Design the body of a three-cylinder air motor that stirs a paint tank. Datum: the crank's axis and the cylinders' plane; minus is down. The crank runs in two 24 mm bearings, from −16 to −21 and −55.5 to −61.5. Between them its 14.95 mm section is the rotary valve: air in at −42.5, out at −25.5, to and from the cylinders at −34. A 22 × 6 mm lip seal sits from −46.5 to −52.5, with a 22 × 1 mm circlip under it. Three liners, 21 mm outside and 120° apart, start 26.5 mm from the axis. Caps, 34 mm square with M3 screws on a 26 mm square, sit 38 mm out and pass air over the liners' outer ends. The motor stands in a 40 mm socket, 10 mm deep, its rim at −54. A lid closes the greased crankcase at +26; two M4 set screws at +21.5 hold its 50.4 mm spigot. An M6 grease nipple sits in the cylinders' plane. Hose and silencer are G1/8. Supply 7 bar, torque 1 N m, 1,200 a year.

Three cylinder seats, a valve and all air ways in one body call for a casting. At 1,200 a year a gravity die pays, in A356 aluminium, with 1° of draft from the cylinders' plane and stock on every seat.

The valve's bore is 15 mm, 0.05 mm over the crank, and seals by that gap alone. So this bore, the seal's seat, the low bearing's seat and the 39.9 mm spigot are cut in one holding. The top bearing's seat can only be cut from the other end, so it is centred on the finished valve's bore to 0.01 mm: the crank has just 0.025 mm of gap all round.

From the valve a 3.5 mm passage climbs at 38° to each cylinder, inside a cast rib. It opens into a 25 mm recess round the liner, from where the cap leads air over the liner's end. Both G1/8 ports share one flat boss.

At 7 bar a cap lifts with about 490 N, or 120 N a screw, on 6 mm of M3 thread. A 2.5 mm hole vents the crankcase into the exhaust, so leakage past the pistons cannot lift the lid.

The model, in CadQuery:

```python
"""Motor housing."""

from math import acos, atan2, cos, hypot, radians, sin, tan

import cadquery as cq

G18_D, G18_DRILL = 9.73, 8.8  # ISO 228 G1/8
M3_D, M3_DRILL = 3, 2.5
M4_D, M6_D = 4, 6
STAND_SOCKET = 40
CYLINDERS = (0, 120, 240)

CASE_R, CASE_TOP, CASE_UNDER = 32.5, 26, -19
CASE_NECK, CASE_WAIST = 23.5, -25
CASE_SHOULDER, CASE_END = -54, -63.5
CASE_DRAFT, CASE_BLEND = 1, 1.5
CASE_ROOM, CASE_FLOOR = 25.25, -16  # packed with grease
CASE_BORE, CASE_TIGHT, CASE_RELIEF = 24, 0.008, 19.5
CASE_NIPPLE = 180

PAD_FACE, PAD_SIDE, PAD_CORNER = 38, 34, 3
PAD_SCREWS, PAD_THREAD, PAD_PILOT = 26, 7, 9
PAD_RIB, PAD_CLEAR, PAD_SEAT = 9, 19, 26.5
PAD_GALLERY, PAD_STEP = 25, 33

PORT_AT, PORT_FACE, PORT_WIDE = -33, 28, 16
PORT_EXHAUST, PORT_INLET = -27.5, -40.5
PORT_FEED, PORT_SPREAD, PORT_D = -34, 8.5, 4
PORT_PASSAGE, PORT_SLOPE = 3.5, 38
PORT_VENT, PORT_VENT_R = 2.5, 17
PORT_THREAD, PORT_PILOT = 7.5, 9.5

RIBS = ((-8, CASE_SHOULDER), (44, -43))  # bearing, lower end
COVER_SCREW_Z, COVER_SCREWS = -4.5, (120, 240)
LINER_D = 21
CRANK_VALVE = 15
TOP_BEARING_WIDE = 5
LIP_SEAL_D, LIP_SEAL_WIDE, LIP_SEAL_TOP, LIP_SEAL_LAND = 22, 6, -46.5, 3  # keeps the inlet air out of the low bearing
SEAL_CLIP_GROOVE, SEAL_CLIP_T = 23, 1  # DIN 472

VALVE_TOP = CASE_FLOOR - TOP_BEARING_WIDE
INLET_Z, EXHAUST_Z = PORT_FEED - PORT_SPREAD, PORT_FEED + PORT_SPREAD
SEAL_Z = LIP_SEAL_TOP - LIP_SEAL_WIDE
LOW_SEAT = SEAL_Z - LIP_SEAL_LAND


def rod(d, start, end, on="XY"):
    """A round feature along the plane's normal."""
    return cq.Workplane(on).workplane(offset=start).circle(d / 2).extrude(end - start)


def turned(*corners):
    """A revolved feature from its (diameter, height) corners."""
    return (
        cq.Workplane("XZ")
        .polyline([(d / 2, z) for d, z in corners])
        .close()
        .revolve(360, (0, 0, 0), (0, 1, 0))
    )


def polar(bearing, r):
    return r * cos(radians(bearing)), r * sin(radians(bearing))


def radial(bearing, z):
    """The plane whose normal points outward at this bearing and height."""
    return cq.Plane(origin=(0, 0, z), xDir=(0, 0, 1), normal=(*polar(bearing, 1), 0))


def passage(bearing):
    """The plane at the inner end of a cylinder's slanted air passage, its normal pointing up and out."""
    return cq.Plane(
        origin=(*polar(bearing, CRANK_VALVE / 2), PORT_FEED),
        normal=(*polar(bearing, cos(radians(PORT_SLOPE))), sin(radians(PORT_SLOPE))),
    )


slope = tan(radians(CASE_DRAFT))


def across(r, z):
    """The (diameter, height) corner of a wall drafted from the plane of the cylinders."""
    return 2 * (r - abs(z) * slope), z


def seams(r, low, high):
    """Picks the curved edges that lie around the wall of radius r, between two distances from the plane of the cylinders."""

    def picked(e):
        middle = e.positionAt(0.5)
        return (
            e.geomType() != "LINE"
            and low < abs(middle.z) < high
            and all(abs(hypot(p.x, p.y) - r) < 1 for p in (e.startPoint(), middle, e.endPoint()))
        )

    return picked


# Neck and port boss
housing = turned(
    (0, CASE_UNDER),
    across(CASE_NECK, CASE_UNDER),
    across(CASE_NECK, CASE_SHOULDER),
    (0, CASE_SHOULDER),
)

boss_r, boss_half = PORT_WIDE / 2, (PORT_WIDE + 1) / 2
boss_x = PORT_INLET - CASE_UNDER
tangent = atan2(boss_half, -boss_x) + acos(boss_r / hypot(boss_x, boss_half))
touch_x, touch_y = boss_x + boss_r * cos(tangent), boss_r * sin(tangent)
boss = (
    cq.Workplane(radial(PORT_AT, CASE_UNDER))
    .transformed(rotate=(0, -CASE_DRAFT, 0), offset=(0, 0, PORT_FACE))
    .moveTo(0, boss_half)
    .lineTo(touch_x, touch_y)
    .threePointArc((boss_x - boss_r, 0), (touch_x, -touch_y))
    .lineTo(0, -boss_half)
    .close()
    .extrude(-PORT_WIDE / 2)
)
housing = housing.union(boss)
housing = housing.edges().filter(seams(CASE_NECK, 1 - CASE_UNDER, -1 - CASE_SHOULDER)).fillet(CASE_BLEND)

# Crankcase and pads
housing = housing.union(
    turned(
        (0, CASE_TOP),
        across(CASE_R, CASE_TOP),
        across(CASE_R, 0),
        across(CASE_R, CASE_UNDER),
        across(CASE_NECK - 1, CASE_WAIST),
        (0, CASE_WAIST),
    )
)

half = PAD_SIDE / 2
drafted = half * (1 - slope)
pad = (
    cq.Sketch()
    .polygon(
        [
            (0, half),
            (-half, drafted),
            (-half, -drafted),
            (0, -half),
            (half, -drafted),
            (half, drafted),
            (0, half),
        ]
    )
    .vertices("<X or >X")
    .fillet(PAD_CORNER)
)
for bearing in CYLINDERS:
    housing = housing.union(
        cq.Workplane(radial(bearing, 0))
        .workplane(offset=PAD_FACE)
        .placeSketch(pad)
        .extrude(CASE_NECK - PAD_FACE)
    )
housing = housing.edges().filter(seams(CASE_R, 1, half + 1)).fillet(CASE_BLEND)

# Ribs
for bearing in CYLINDERS:
    length = (PAD_STEP + 1.5 - CRANK_VALVE / 2) / cos(radians(PORT_SLOPE))
    housing = housing.union(rod(PAD_RIB, 0, length, passage(bearing)))
for bearing, end in RIBS:
    rib = turned((0, CASE_UNDER), (6, CASE_UNDER), (4, end), (0, end))
    housing = housing.union(rib.translate((*polar(bearing, CASE_NECK - 1.4), 0)))

# Spigot for the stand
housing = housing.union(
    turned(
        (0, CASE_SHOULDER),
        (STAND_SOCKET - 0.1, CASE_SHOULDER),
        (STAND_SOCKET - 0.1, CASE_END + 1),
        (STAND_SOCKET - 2.1, CASE_END),
        (0, CASE_END),
    )
)

# From the top down through the valve's bore to the lower end. The bearing seats are K7.
seat = CASE_BORE - CASE_TIGHT
housing = housing.cut(
    turned(
        (0, CASE_TOP),
        (2 * CASE_ROOM, CASE_TOP),
        (2 * CASE_ROOM, CASE_FLOOR),
        (seat + 0.6, CASE_FLOOR),
        (seat, CASE_FLOOR - 0.5),
        (seat, VALVE_TOP),
        (CASE_RELIEF, VALVE_TOP),
        (CASE_RELIEF, VALVE_TOP - 0.5),
        (CRANK_VALVE, VALVE_TOP - 0.5),
        (CRANK_VALVE, LIP_SEAL_TOP),
        (LIP_SEAL_D, LIP_SEAL_TOP),
        (LIP_SEAL_D, LOW_SEAT + 0.5),
        (LIP_SEAL_D + 0.4, LOW_SEAT),
        (seat, LOW_SEAT),
        (seat, CASE_END + 0.5),
        (seat + 0.6, CASE_END),
        (0, CASE_END),
    )
)
housing = housing.cut(rod(SEAL_CLIP_GROOVE, SEAL_Z - SEAL_CLIP_T - 0.1, SEAL_Z))

# Cylinder bores, their screws and air passages
for bearing in CYLINDERS:
    on = radial(bearing, 0)
    for d, start in ((PAD_CLEAR, 0), (LINER_D, PAD_SEAT), (PAD_GALLERY, PAD_STEP)):
        housing = housing.cut(rod(d, start, PAD_FACE, on))
    housing = (
        housing.copyWorkplane(cq.Workplane(on).workplane(offset=PAD_FACE))
        .rarray(PAD_SCREWS, PAD_SCREWS, 2, 2)
        .cboreHole(M3_DRILL, M3_D, PAD_THREAD, PAD_PILOT)
    )
    housing = housing.cut(rod(PORT_PASSAGE, -PORT_PASSAGE, PAD_FACE, passage(bearing)))

# Air ports and vent
for z, drilling in ((PORT_INLET, INLET_Z), (PORT_EXHAUST, EXHAUST_Z)):
    for d, start, high in (
        (PORT_D, 0, drilling),
        (G18_DRILL, PORT_FACE - PORT_PILOT, z),
        (G18_D, PORT_FACE - PORT_THREAD, z),
    ):
        housing = housing.cut(rod(d, start, PORT_FACE, radial(PORT_AT, high)))
housing = housing.cut(
    rod(PORT_VENT, EXHAUST_Z, CASE_FLOOR).translate((*polar(PORT_AT, PORT_VENT_R), 0))
)

# For the grease nipple and the cover's set screws.
housing = housing.cut(rod(M6_D, 0, CASE_R, radial(CASE_NIPPLE, 0)))
for bearing in COVER_SCREWS:
    housing = housing.cut(rod(M4_D, 0, CASE_R, radial(bearing, CASE_TOP + COVER_SCREW_Z)))

result = housing
```
